- Gives a levelling foot its hold under a machine frame.
- One pad has to suit two tubes: 25.4 mm wide with 6 mm outer corners, and 31.75 mm wide with 4 mm corners.
- Each tube has a 13 mm hole in its underside, centred on the foot.
- The foot has an M12 stud, 50 mm long, turned to set the height and locked by a nut from below.
- The machine with its load weighs 355 kg. On an uneven counter two of the five feet may carry it all: 1,750 N each.
- Washed daily.
- 750 a year.

The tube's wall is too thin for an M12 thread, so the pad supplies the length. It is 12.7 mm plate, a little more than one thread diameter. At 1,750 N the thread sees about 1,750 / (π × 12 × 12.7 / 2) = 7 MPa in shear.

A width of 24 mm keeps it inside the narrower tube, whose round corners leave a groove along both long edges for the weld. The 44 mm length runs along the tube and gives those welds their length. On the wider tube the same pad sits well inside the edges, so one piece serves all five places.

It is laser-cut from 304 with 3 mm corners, then drilled and tapped through the middle. The flat underside is the seat for the lock nut.

CAD program (CadQuery, mm):

```python
"""Foot pad."""

import cadquery as cq

P13 = 12.7

result = (
    cq.Workplane("XY")
    .rect(24, 44)
    .extrude(-P13)
    .edges("|Z")
    .fillet(3)
    .faces(">Z")
    .workplane(origin=(0, 0, 0))
    .hole(12)
)
```
